Please design the output disc of a geared robot joint. Heights are from the shell's front face, outward positive.

- User's link: seats at +1 on a 35 mm register; six M3, radius 13.5, from 30°, 5 mm of thread; three 4 mm dowels, radius 12, 0/120/240°, entering 4 mm.
- Shell mouth: 38.6 mm bore to −0.8, then 41.4.
- Main bearing: 34 × 45 × 5 mm, −1.5 to −6.5. A cage landing at −6.5 clamps its inner ring from behind.
- Centre bearing: 10 mm outside, −0.6 to −4.6, fitted from behind; its seal is 8.9 mm across.
- Planet pins: 4 mm, radius 12, 0/120/240°, front ends at −3.9.
- Cage, at 60/180/300°: M2.5 screws, radius 14.8, tips at −3; 3 mm dowels, radius 11, front ends at −2.5.

Peak torque is 30 N m, half through the pins and half through the cage dowels. Grease lies behind. 1,500 a year.

User's dowels and planet pins share three axes, so the thickness is shared out: a 4.2 mm dowel hole, a 0.7 mm wall and a 2.6 mm pin hole make 7.5 mm. All these holes are blind, which also keeps grease in.

I turn it from 7075-T6 bar. Each pin brings about 417 N to the flange, or 417 / (4 × 2.3) = 45 MPa on its hole, and the M3 threads are only 5 mm long, so a strong aluminium is worth having.

A 38 mm collar runs 0.3 mm inside the shell's mouth and stops the main bearing. The seat behind it is 34.004 mm for a light press fit and 4.98 mm long, so a 5 mm inner ring stands 0.02 mm proud and the cage really clamps it. Rings may be several hundredths narrower than 5 mm, so each lot is gauged and the seat is turned 0.02 mm shorter than its rings.

The centre bearing bonds into a 10.02 mm bore against a lip with an 8.6 mm hole. Three shallow pockets are milled in the front. The disc is anodised orange.

The model, in build123d:

```python
"""Long flange."""

import math
from types import SimpleNamespace
from build123d import *

SEAM = 0.15  # chamfer on each side of a seam
BREAK = 0.2  # chamfer on small edges and the mouths of holes
LEAD_IN = 0.3  # chamfer on seats and spigots
PRESS = 0.02  # interference of a press fit
BEARING_PRESS = 0.004  # the same on a bearing's journal, k5; only one ring of a bearing is pressed, so that it keeps its play
BEARING_BOND = 0.02  # play of a bearing ring that is bonded
PITCH = {1.6: 0.35, 2: 0.4, 2.5: 0.45, 3: 0.5}  # ISO 261 coarse threads
DRILL_POINT = 0.3  # height of a 118 degree point, in diameters
MOUNT_THREAD = 3
MOUNT_DEPTH = 5
FLANGE_D = 35
FLANGE_PROUD = 1
FLANGE_THREAD_R = 13.5  # 6 x M3 on 27
FLANGE_THREAD_ANGLES = range(30, 360, 60)
FLANGE_DOWEL_R = 12  # 3 dowel holes on 24, in line with the planet pins
FLANGE_DOWEL_D = 4.03
FLANGE_DOWEL_DEPTH = 4.2  # blind: a wall parts them from the planet pins
THIRDS = (0, 120, 240)  # dowel holes and planets
BETWEEN = (60, 180, 300)  # pockets and cage posts
POCKET_W = 4.4
POCKET_FROM = 5.1
FLOOR_BLEND = 0.5  # at the floors of the pockets
PILOT_BLEND = 0.4  # where the flange meets its collar
CENTRE_HOLE_D = 8.6  # in the long unit's flange
SCREW_THREAD = 2.5
TONGUE_T = 0.5
BEARING_BORE = 34
BEARING_W = 5
BEARING_Z = -1.5  # its front face
FLANGE_BACK_Z = BEARING_Z - BEARING_W
NIP = 0.02  # the main bearing's inner ring stands so far proud of its seat, for the cage to clamp
COLLAR_BACK_Z = BEARING_Z - NIP  # the flange's seat is turned so much shorter than the gauged inner rings of each lot, and the cage's posts clamp the ring on the collar
PIN_HOLE_D = 3.97
PIN_DEPTH = 2.6
POSTS_D, SHORT_CAGE_T, LONG_CAGE_T = 37.8, 3, 2.5
CAGE_SCREW_R = 14.8
CAGE_THREAD_DEPTH = 4.3
CAGE_DOWEL_D, CAGE_DOWEL_L, CAGE_DOWEL_R = 3, 8, 11  # ISO 8734; they bring the long cage's half of 30 N m to the flange
SEAL_GAP = 0.2  # radial, of a gap seal
NECK_D = 8
NECK_BORE = NECK_D + 2 * SEAL_GAP
GREASE_PLATE_D = 42  # the short cage's plate, which runs in its housing's rib
SHIFT = 0.3  # suns plus, planets and rings minus
BACKLASH = 0.02
RING_ADDENDUM = 0.9  # in modules; cut back to clear the planets' roots


def gear(module, teeth, shift=0.0, thinned=0.0):
    pitch_d = module * teeth
    return SimpleNamespace(module=module, teeth=teeth, shift=shift, thinned=thinned, pitch_d=pitch_d,
                           tip_d=pitch_d + 2 * module * (1 + shift), root_d=pitch_d - 2 * module * (1.25 - shift))


def stage(module, sun, planet):
    ring = gear(module, sun + 2 * planet, -SHIFT)
    ring.tip_d, ring.root_d = ring.pitch_d - 2 * module * RING_ADDENDUM, ring.pitch_d + 2 * module * (1.25 - SHIFT)
    return SimpleNamespace(sun=gear(module, sun, SHIFT), planet=gear(module, planet, -SHIFT, BACKLASH), ring=ring,
                           pin_r=module * (sun + planet) / 2, ratio=1 + ring.teeth / sun)


SINGLE_STAGE = stage(0.4, 12, 48)  # 10:1
FIRST_STAGE = stage(0.5, 12, 30)  # 7:1
SECOND_STAGE = stage(0.5, 16, 32)  # 6:1
ENCODER_MODULE, ENCODER_BACKLASH = 0.3, 0.06
CENTRE_BEARING_OD = 10
CENTRE_BEARING_Z = -0.6
SHORT = SimpleNamespace(
    name="Short", index=0, length=45, housing_l=27, cover_t=3.8,
    place=(0, 0), yaw=0, output_angle=49,
    mouth_d=35.6, notch_depth=2.8, notch_corner=0, screws=(30, 135, 165, 210, 315, 345), small_screws=(), jacks=(), dowels=(),
    tongue_t=TONGUE_T, pocket_to=16, pocket_depth=1.5, window_w=15, cover_window=(-7.5, 8.7), lamp_angle=-13,
    collar_d=37.6, collar_z=-1,
    ring_gear_l=5.7, seat_l=8, rib_d=GREASE_PLATE_D + 2 * SEAL_GAP, key_l=6,
    cage_d=GREASE_PLATE_D, cage_t=SHORT_CAGE_T, cage_bore=NECK_BORE,
    planet_room_r=10.3, sun_room_r=10.3, cage_dowels=(),  # friction under the cage's screws holds three times its share of 7 N m
    input=SINGLE_STAGE, output=SINGLE_STAGE, ratio=SINGLE_STAGE.ratio, sun_l=8.7,
    pinion=gear(ENCODER_MODULE, 27), wheel=gear(ENCODER_MODULE, 40, thinned=ENCODER_BACKLASH),  # repeat after 4 output turns
    rated=3, peak=7, rpm=410, payload=1.5, grams=310)
LONG = SimpleNamespace(
    name="Long", index=1, length=52.3, housing_l=35.7, cover_t=2.9,
    place=(76.7, -6.5), yaw=2.3, output_angle=11,
    mouth_d=38.6, notch_depth=2.6, notch_corner=0.5, screws=(30, 150, 210, 330), small_screws=(75, 135, 255, 315), jacks=(90, 270), dowels=(165, 345),
    tongue_t=0, pocket_to=15, pocket_depth=1.2, window_w=14.7, cover_window=(-7.35, 7.35), lamp_angle=-10,
    collar_d=38, collar_z=0,
    ring_gear_l=6.7, seat_l=15.5, rib_d=41.6, key_l=12,
    cage_d=POSTS_D, cage_t=LONG_CAGE_T, cage_bore=13.5,
    planet_room_r=8.8, sun_room_r=8, cage_dowels=BETWEEN,
    input=FIRST_STAGE, output=SECOND_STAGE, ratio=FIRST_STAGE.ratio * SECOND_STAGE.ratio, sun_l=4.2,
    pinion=gear(ENCODER_MODULE, 25), wheel=gear(ENCODER_MODULE, 42, thinned=ENCODER_BACKLASH),  # repeat after 1 output turn
    rated=9, peak=30, rpm=105, payload=4.6, grams=398)


def polar(r, angle):
    return r * math.cos(math.radians(angle)), r * math.sin(math.radians(angle))


def circle_of(r, angles, z=0, rear=False):
    """Places for holes on a circle, in a face that looks to the output or to the rear."""
    return [Location((*polar(r, a), z), (180 if rear else 0, 0, 0)) for a in angles]


def corners(profile):
    """The (diameter, z) corners of a turned profile; a third number chamfers its corner."""
    points = []
    for before, (d, z, *size), after in zip(profile[-1:] + profile, profile, profile[1:] + profile[:1]):
        for other in (before, after) if size else ():
            share = size[0] / math.hypot((other[0] - d) / 2, other[1] - z)
            points.append((d + (other[0] - d) * share, z + (other[1] - z) * share))
        if not size:
            points.append((d, z))
    return points


def half_section(profile):
    with BuildSketch(Plane.XZ) as sketch:
        with BuildLine():
            Polyline([(d / 2, z) for d, z in corners(profile)], close=True)
        make_face()
    return sketch.sketch


def drilled_depth(thread, depth):
    return depth + 1.5 * PITCH[thread]


class Drilled(BasePartObject):
    """A hole into the face at each location, with a chamfered mouth, ending in the drill's point or flat."""

    def __init__(self, d, depth, mouth=BREAK, point=True):
        top = [(0, 0), (d + 2 * mouth, 0), (d, -mouth)] if mouth else [(0, 0), (d, 0)]
        section = half_section([*top, (d, -depth), (0, -depth - DRILL_POINT * d * point)])
        super().__init__(Solid.revolve(section.face(), 360, Axis.Z), mode=Mode.SUBTRACT)


class Tapped(BasePartObject):
    """A blind tapped hole: the thread at its major diameter, and the tap drill's hole under it."""

    def __init__(self, d, depth, mouth=BREAK, point=True):
        core, bottom = d - PITCH[d], -drilled_depth(d, depth)
        section = half_section([(0, 0), (d + 2 * mouth, 0), (d, -mouth), (d, -depth), (core, -depth), (core, bottom), (0, bottom - DRILL_POINT * core * point)])
        super().__init__(Solid.revolve(section.face(), 360, Axis.Z), mode=Mode.SUBTRACT)


def flange_profile(unit):
    seat, centre = BEARING_BORE + BEARING_PRESS, CENTRE_BEARING_OD + BEARING_BOND
    outside = [(FLANGE_D, FLANGE_PROUD, BREAK), (FLANGE_D, unit.collar_z), (unit.collar_d, unit.collar_z, SEAM), (unit.collar_d, COLLAR_BACK_Z),
               (seat, COLLAR_BACK_Z), (seat, FLANGE_BACK_Z, LEAD_IN)]
    if unit is SHORT:
        return [(0, FLANGE_PROUD), *outside, (0, FLANGE_BACK_Z)]
    return [(CENTRE_HOLE_D, FLANGE_PROUD, BREAK), *outside, (centre, FLANGE_BACK_Z, LEAD_IN), (centre, CENTRE_BEARING_Z), (CENTRE_HOLE_D, CENTRE_BEARING_Z)]


def flange_pocket(unit):
    with BuildSketch() as sketch:
        with Locations(((POCKET_FROM + unit.pocket_to) / 2, 0)):
            SlotOverall(unit.pocket_to - POCKET_FROM, POCKET_W)
    return sketch.sketch


unit = LONG

with BuildPart() as disc:
    revolve(half_section(flange_profile(unit)), Axis.Z)
    fillet(disc.edges().filter_by(GeomType.CIRCLE).filter_by_position(Axis.Z, unit.collar_z, unit.collar_z).sort_by(SortBy.RADIUS)[0], PILOT_BLEND)
    with BuildSketch(Plane.XY.offset(FLANGE_PROUD)):
        with PolarLocations(0, len(BETWEEN), BETWEEN[0]):
            add(flange_pocket(unit))
    extrude(amount=-unit.pocket_depth, mode=Mode.SUBTRACT)
    fillet(disc.edges(Select.LAST).group_by(Axis.Z)[0], FLOOR_BLEND)
    chamfer([e for w in disc.faces().sort_by(Axis.Z)[-1].inner_wires() if len(w.edges()) > 1 for e in w.edges()], SEAM)
    with Locations(circle_of(FLANGE_THREAD_R, FLANGE_THREAD_ANGLES, FLANGE_PROUD)):
        Tapped(MOUNT_THREAD, MOUNT_DEPTH)
    with Locations(circle_of(FLANGE_DOWEL_R, THIRDS, FLANGE_PROUD)):
        Drilled(FLANGE_DOWEL_D, FLANGE_DOWEL_DEPTH, point=False)
    with Locations(circle_of(unit.output.pin_r, THIRDS, FLANGE_BACK_Z, rear=True)):
        Drilled(PIN_HOLE_D, PIN_DEPTH, LEAD_IN, point=False)
    with Locations(circle_of(CAGE_SCREW_R, BETWEEN, FLANGE_BACK_Z, rear=True)):
        Tapped(SCREW_THREAD, CAGE_THREAD_DEPTH, SEAM, point=False)
    if unit.cage_dowels:
        with Locations(circle_of(CAGE_DOWEL_R, unit.cage_dowels, FLANGE_BACK_Z, rear=True)):
            Drilled(CAGE_DOWEL_D - PRESS, CAGE_DOWEL_L / 2, LEAD_IN, point=False)

result = disc.part
```
